A drone's right wing runs from its body, 70.5 mm off centre, to a joint at 266 mm: chord 135 mm, nose 35 mm ahead of the spar's axis, 13% thick, 4% camber, set at 5°, filling the body's rounded shoulder from 46 mm ahead to 101 mm behind. The 14 mm spar runs through; an M3 bolt enters the root 14.5 mm below it; 62 mm behind and 6.3 mm below lie a 5 mm rod, to 112 mm, and a 5 mm pin from 214 mm outward, cross-threaded M2.5 at 224 mm; 26.5 mm behind sit an 18 by 6 mm connector in the joint and a 34 by 16 mm one facing down at 250 mm. There a boom hangs on four M2.5 screws, 15 mm ahead and 51 mm behind, 12.6 mm to each side, on seats 13 mm below the axis, the front pair taking 174 N up and the rear 152 N down; ten a year.

A thin wing with strong points in it suits resin printing: skin, ribs, pads and connector seats come out as one piece, with no mould for ten a year. It stands on its root, so the skin needs no support except at the boom: there the front pads jut up to 6 mm out of it, and the frame of the connector's seat up to 3 mm; both need props, whose marks are sanded off.

The skin is 0.7 mm. Thin ribs stand 110 and 170 mm out, and a 3 mm web joins the skins to the spar, whose bore is 14.15 mm in the ribs and 14.3 mm along the web, for glue.

The boom's screws set the outer end. Solid pads reach down to the seats, so that tightening doesn't crush the skin. Above each pair is a slot for a metal nut plate, open toward the joint. The plate's ends lie in two ribs, one 4 mm thick and the other closing the wing, which spread the pull.

At the root the section swells over about 23 mm into a block that completes the body's shoulder. Holes of 3.2 mm through the ribs and the end let uncured resin out.

CAD program (build123d, mm):

```python
"""Right inner wing, built as the left one and then mirrored.

x points forward, y to the left from the drone's middle, z up. The spar's axis lies at x = -12, z = 0.
The pod is the drone's body, its axis 100 below the spar's; the saddles are the boom's two fittings under the wing.
"""

import math
from functools import cache
from typing import NamedTuple
from build123d import *

BOND = 0.1  # bond line, and the play of a spigot on each side
SEAM = 0.3  # gap between panels that part
DRAIN = 3.2  # lets the resin out of a hollow
LEAD_IN = 0.3
RIB = 1  # printed ribs
POD_Z = 170
POD_ROWS = (  # x, half width, half height, corner radius; nose and tail are alike
    (127, 80, 109, 12), (189, 78, 106, 14), (251, 71.5, 94.5, 19), (313, 58, 72, 27), (376, 37, 37, 36.5))
POD_MID, POD_W, POD_H, POD_R = POD_ROWS[0]  # the pod is printed in three lengths and its joints are filled
STRAP_BOLT_Z = 85.5
WING_Z, WING_WALL, TRAILING_EDGE = 270, 0.7, 1
WING_NOSE, WING_CHORD, WING_THICK, WING_CAMBER, INCIDENCE = 23, 135, 0.13, 0.04, 5
WING_ROOT, WING_SEAM = 70.5, 266
WING_TIP, TIP_CHORD, TIP_NOSE = 900, 83, 21
ROOT_X, ROOT_LOW = (-113, 34), 79  # root fairing: its ends, and its lower edge in the pod's z
ROOT_FILLET = ((WING_ROOT + 1, 1), (78, 0.8), (83, 0.3), (88, 0.07), (94, 0))  # y, how far the section has swollen
SPAR_X = -12
SPAR_WEB = 3
CENTRE_SPAR = (14, -WING_SEAM + 1, WING_SEAM - 1)
PIN_X, PIN_D, CARRY_PIN_Y = -74, 5, 112
WING_PIN_Y = (214, 294)
WING_LOCK_Y = 224
DUCT_X, DUCT_W, DUCT_H, DUCT_Z = -38.5, 35, 7, -2.2  # cable way
INNER_RIBS = (110, 170)
BOOM_RIB, SEAM_RIB = (231, 4), 3  # y and thickness of the rib inside a boom, and thickness of the one outside it
WING_PLUG = (18, 10, 6)
BOOM_Y = 250
BOOM_Z = 240
SADDLE_X = (3, -63)
SADDLE_TOP = 17
SADDLE_W = 30
SADDLE_BOLT_Y = 12.6
SADDLE_REACH = 4
SADDLE_NOTCH = 16.4
NUT_PLATE, NUT_PLATE_SHIFT, NUT_PLATE_Z = (6, 33, 4), 1, -6  # in the wing over each saddle, with an end in each of the two boom ribs
PYLON_PLUG = (34, 16)
PYLON_PLUG_H = (7, 6)
FLAP_GAP = 0.4
COVE_LIP = 2.2
CLEAR = {1.7: 2, 2: 2.2, 2.5: 2.8, 3: 3.4, 4: 4.5}
INSERT_L = {2: 3, 2.5: 4, 3: 4}
CUT, KEEP = Mode.SUBTRACT, Mode.INTERSECT
UP = (Align.CENTER, Align.CENTER, Align.MIN)
HERE = Location()
ALONG_Y = Rot(-90, 0, 0)


def block(x, y, z, mode=Mode.ADD, at=HERE):
    """A box over three ranges; a single number stands for that much to each side."""
    spans = [(-s, s) if isinstance(s, (int, float)) else s for s in (x, y, z)]
    with Locations(at * Pos(*(sum(s) / 2 for s in spans))):
        Box(*(abs(b - a) for a, b in spans), mode=mode)


def rod(a, b, d, mode=Mode.ADD, at=HERE):
    """A cylinder from point a to point b."""
    way = Vector(b) - Vector(a)
    with Locations(at * Plane(origin=a, z_dir=way).location):
        Cylinder(d / 2, way.length, align=UP, mode=mode)


def posts(places, d, z0, z1, mode=Mode.ADD, at=HERE):
    """Upright bosses or holes."""
    with Locations(*[at * Pos(x, y, min(z0, z1)) for x, y in places]):
        Cylinder(d / 2, abs(z1 - z0), align=UP, mode=mode)


def lead_in(point, way, d, size=LEAD_IN, at=HERE):
    """The chamfer at the mouth of a bore that runs from that point along that way."""
    with Locations(at * Plane(origin=point, z_dir=way).location):
        Cone(d / 2 + size, d / 2 - size, 2 * size, align=UP, mode=CUT)


def insert_holes(places, d, top, way, at=HERE):
    """Seats for brass inserts, with room under them for the screw's tip. Epoxy fills their knurl: cured resin doesn't melt."""
    posts(places, d + 1.1, top - way, top + way * INSERT_L[d], CUT, at)
    posts(places, d + 0.3, top, top + way * (INSERT_L[d] + 1.5), CUT, at)


class Foil(NamedTuple):
    """A section across y: NACA four-digit camber with the -64 thickness, which leaves room for a servo in the outer wing."""
    y: float
    nose: float
    chord: float
    thick: float
    camber: float = 0
    incidence: float = 0
    z: float = 0
    edge: float = TRAILING_EDGE

    def mid(self, x):
        f = (self.nose - x) / self.chord
        arch = 1 - ((f - 0.4) / (0.4 if f < 0.4 else 0.6)) ** 2
        return self.z + self.camber * self.chord * arch - math.tan(math.radians(self.incidence)) * (self.nose - x)

    def half(self, x):
        f = min(max((self.nose - x) / self.chord, 0), 1)
        front = 2.969 * math.sqrt(f) - 2.469 * f + 1.754 * f ** 2 - 2.669 * f ** 3
        rear = 3.333 * (1 - f) - 2.778 * (1 - f) ** 2
        return self.thick / 2 * (front if f < 0.4 else rear) + self.edge / 2 * max((f - 0.4) / 0.6, 0) ** 2

    def point(self, x, side=0, wall=0):
        """On the upper (1) or lower (-1) skin, wall inside it; 0 gives the mean line."""
        inset = wall * math.hypot(1, self.half(x - 0.5) - self.half(x + 0.5))
        return Vector(x, self.y, self.mid(x) + side * (self.half(x) - inset))

    def skin(self, x0, x1, side, wall=0):
        steps = [(k / 10) ** 1.5 for k in range(11)]
        return Edge.make_spline([self.point(x0 + (x1 - x0) * s, side, wall) for s in steps], parameters=list(range(11)))

    def hollow_end(self, wall):
        x = self.nose - self.chord
        while self.half(x) < wall + 0.5:
            x += 0.25
        return x

    def outline(self):
        points = [self.point(self.nose - self.chord * (k / 9) ** 2, 1 if k < 0 else -1) for k in range(-9, 10)]
        return Face(Wire([Edge.make_spline(points, parameters=list(range(19))), Edge.make_line(points[-1], points[0])]))

    def room(self, wall, rear=None):
        ends = self.nose - 2.5, self.hollow_end(wall) if rear is None else rear
        top, bottom = self.skin(*ends, 1, wall), self.skin(*ends, -1, wall)
        return Face(Wire([top, Edge.make_line(top @ 1, bottom @ 1), bottom, Edge.make_line(bottom @ 0, top @ 0)]))

    def flap(self, hinge, wall=0):
        """What lies behind a hinge, with a round nose about it."""
        rear = self.hollow_end(wall) if wall else self.nose - self.chord
        top, bottom = self.skin(hinge, rear, 1, wall), self.skin(hinge, rear, -1, wall)
        nose = Edge.make_three_point_arc(bottom @ 0, self.point(hinge) + Vector((top @ 0 - bottom @ 0).length / 2, 0, 0), top @ 0)
        return Face(Wire([top, Edge.make_line(top @ 1, bottom @ 1), bottom, nose]))

    def cove(self, hinge):
        """The room that a flap needs in the fixed part."""
        r, at = self.half(hinge) + FLAP_GAP, self.point(hinge)
        lip = math.sqrt(r * r - COVE_LIP ** 2)
        corners = [at + Vector(x, 0, z) for x, z in ((COVE_LIP, lip), (COVE_LIP, 15), (-45, 15), (-45, -15), (COVE_LIP, -15), (COVE_LIP, -lip))]
        return Face(Wire([*Wire.make_polygon(corners, close=False).edges(), Edge.make_three_point_arc(corners[-1], at + Vector(r, 0, 0), corners[0])]))


def wing_foil(y, swell=0):
    out = max(y - WING_SEAM, 0) / (WING_TIP - WING_SEAM)
    chord = WING_CHORD + (TIP_CHORD - WING_CHORD) * out
    foil = Foil(y, WING_NOSE + (TIP_NOSE - WING_NOSE) * out + 10 * swell, chord + 10 * swell, WING_THICK * chord + 4.5 * swell,
                WING_CAMBER * (1 - swell / 2), INCIDENCE - 2 * swell, edge=TRAILING_EDGE + 14 * swell)
    return foil._replace(z=-foil.mid(SPAR_X) - 2.2 * swell)


SADDLE_BOLTS = [(x, y) for x in SADDLE_X for y in (SADDLE_BOLT_Y, -SADDLE_BOLT_Y)]
PIN_Z = wing_foil(0).mid(PIN_X)
WING_LOCK_Z = PIN_Z - 7  # under the lock screw's head
WING_OVER_BOOM, WING_OVER_POD = WING_Z - BOOM_Z, WING_Z - POD_Z


def pod_section(x, w, h, r):
    with BuildSketch(Plane.YZ.offset(x)) as section:
        RectangleRounded(2 * w, 2 * h, r)
    return section.sketch.face()


def pod_prism(x0, x1, inset=0, mode=Mode.ADD):
    extrude(pod_section(x0, POD_W - inset, POD_H - inset, POD_R - inset), x1 - x0, dir=(1, 0, 0), mode=mode)


def span_rib(y, duct_x, duct_w, duct_z=0, duct_h=DUCT_H, t=RIB):
    """A rib with its cable way, to be left standing in a room."""
    with BuildPart() as rib:
        block((duct_x - 100, duct_x + 100), (y, y + t), 25)
        with BuildSketch(Plane.XZ.offset(-y)):
            with Locations((duct_x, duct_z)):
                SlotOverall(duct_w, duct_h)
        extrude(amount=2 * t, both=True, mode=CUT)
    return rib.part


def plug_seat(y0, y1, grow, mode):
    block((DUCT_X - WING_PLUG[0] / 2 - grow, DUCT_X + WING_PLUG[0] / 2 + grow), (y0, y1), (DUCT_Z - WING_PLUG[2] / 2 - grow, DUCT_Z + WING_PLUG[2] / 2 + grow), mode)


def pylon_socket_seat():
    """A frame in the lower skin; the socket's mouth is level with the seats of the boom's pads."""
    mouth, (long, wide) = Pos(DUCT_X, BOOM_Y, SADDLE_TOP - WING_OVER_BOOM), PYLON_PLUG
    block(long / 2 + 1.2, wide / 2 + 1.2, (1, PYLON_PLUG_H[0] - 1.5), at=mouth)
    block(long / 2 + BOND, wide / 2 + BOND, (0, PYLON_PLUG_H[0]), CUT, mouth)


def nut_plate_seats(grow):
    """Open toward the seam."""
    wide, long, high = NUT_PLATE
    for x in SADDLE_X:
        block(wide / 2 + grow, (-long / 2 - grow, long), (BOND - grow, high + BOND + grow), CUT, Pos(x, BOOM_Y - NUT_PLATE_SHIFT, NUT_PLATE_Z))


def leave_spar_web(d, y0, y1):
    """In a wing's room: a web between the skins and the spar. The ribs place the spar, and glue fills the gap to the web."""
    block((SPAR_X - SPAR_WEB / 2, SPAR_X + SPAR_WEB / 2), WING_TIP, 20, CUT)
    rod((SPAR_X, y0, 0), (SPAR_X, y1, 0), d + 3 * BOND)


def nose_drain(foil, y0, y1, behind=9):
    rod(*(foil(y).point(foil(y).nose - behind) for y in (y0, y1)), DRAIN, CUT)


def tail_drain(y0, y1, x=PIN_X - 10):
    rod(*(wing_foil(y).point(x) for y in (y0, y1)), DRAIN, CUT)


@cache
def make_left_inner_wing():
    """From the root fairing, which fills the pod's shoulder, to the seam outside the boom. The boom's screws pass through solid pads
    into two nut plates, which slide in from the seam and lie in the two ribs that close round the spar."""
    foil, down = wing_foil(0), Pos(0, 0, -WING_OVER_POD)
    bolts, pads = [(x, BOOM_Y + y) for x, y in SADDLE_BOLTS], SADDLE_TOP - WING_OVER_BOOM
    with BuildPart() as shoulder:
        pod_prism(*ROOT_X)
        block(ROOT_X, (WING_ROOT, POD_W + 1), (ROOT_LOW, POD_H + 1), KEEP)
    with BuildPart() as recess:
        pod_prism(ROOT_X[0] + 2.5, ROOT_X[1] - 2.5, 1.4)
        block(ROOT_X, (WING_ROOT - 1, POD_W), (ROOT_LOW + 2.5, POD_H - 2.5), KEEP)
        block((SPAR_X - 9, SPAR_X + 9), POD_W, POD_H, CUT)
        block((PIN_X - 4.5, PIN_X + 4.5), POD_W, POD_H, CUT)
    with BuildPart() as room:
        loft([wing_foil(y).room(WING_WALL) for y in (WING_ROOT + 3, WING_SEAM - SEAM_RIB)], ruled=True)
        leave_spar_web(CENTRE_SPAR[0], POD_W, WING_SEAM - SEAM_RIB)
        add([span_rib(y, DUCT_X, DUCT_W, DUCT_Z) for y in INNER_RIBS], mode=CUT)
        add(span_rib(BOOM_RIB[0], DUCT_X, DUCT_W, DUCT_Z, t=BOOM_RIB[1]), mode=CUT)
        posts(bolts, 7, -20, NUT_PLATE_Z, CUT)
        nut_plate_seats(1.2)
        block((PIN_X - 3.6, PIN_X + 3.6), (WING_PIN_Y[0] - 2, WING_SEAM), 20, CUT)
        block((PIN_X - 3.6, PIN_X + 3.6), (WING_ROOT, CARRY_PIN_Y + 2), 20, CUT)
        plug_seat(WING_SEAM - 5, WING_SEAM, 1.2, CUT)
        block((SPAR_X - 9.5, WING_NOSE), (WING_ROOT, POD_W + 1), 20, CUT)
    with BuildPart() as wing:
        loft([wing_foil(y, swell).outline() for y, swell in ROOT_FILLET])
        loft([wing_foil(y).outline() for y in (ROOT_FILLET[-1][0], WING_SEAM - SEAM / 2)], ruled=True)
        add(down * shoulder.part)
        for x, y in SADDLE_BOLTS:
            block(SADDLE_REACH, [math.copysign(w / 2, y) for w in (SADDLE_NOTCH, SADDLE_W - 2 * BOND)], (pads, foil.mid(x)), at=Pos(x, BOOM_Y))
        posts([(PIN_X, WING_LOCK_Y)], 7, WING_LOCK_Z, PIN_Z)
        add(room.part, mode=CUT)
        add(down * recess.part, mode=CUT)
        pylon_socket_seat()
        rod((SPAR_X, 0, 0), (SPAR_X, WING_SEAM, 0), CENTRE_SPAR[0] + 1.5 * BOND, CUT)
        rod((PIN_X, 0, PIN_Z), (PIN_X, CARRY_PIN_Y + 0.5, PIN_Z), PIN_D + BOND, CUT)
        rod((PIN_X, WING_PIN_Y[0] - 0.5, PIN_Z), (PIN_X, WING_SEAM, PIN_Z), PIN_D + 2 * BOND, CUT)
        lead_in((SPAR_X, WING_ROOT, 0), (0, 1, 0), CENTRE_SPAR[0] + 1.5 * BOND)
        lead_in((PIN_X, WING_ROOT, PIN_Z), (0, 1, 0), PIN_D + BOND)
        lead_in((PIN_X, WING_SEAM - SEAM / 2, PIN_Z), (0, -1, 0), PIN_D + 2 * BOND)
        nut_plate_seats(BOND)
        posts(bolts, CLEAR[2.5], pads, NUT_PLATE_Z + NUT_PLATE[2] + 0.7, CUT)
        posts([(PIN_X, WING_LOCK_Y)], CLEAR[2.5], WING_LOCK_Z, PIN_Z + 4, CUT)
        insert_holes([(0, 0)], 3, 0, 1, down * Pos(SPAR_X, WING_ROOT, STRAP_BOLT_Z) * ALONG_Y)
        plug_seat(WING_SEAM - WING_PLUG[1] - 1, WING_SEAM, BOND, CUT)
        nose_drain(wing_foil, ROOT_FILLET[-1][0], WING_SEAM + 1)
        tail_drain(ROOT_FILLET[-1][0], WING_SEAM + 1)
    return wing.part


part = make_left_inner_wing()

with BuildPart() as piece:
    mirror(part, about=Plane.XZ)

result = piece.part
```
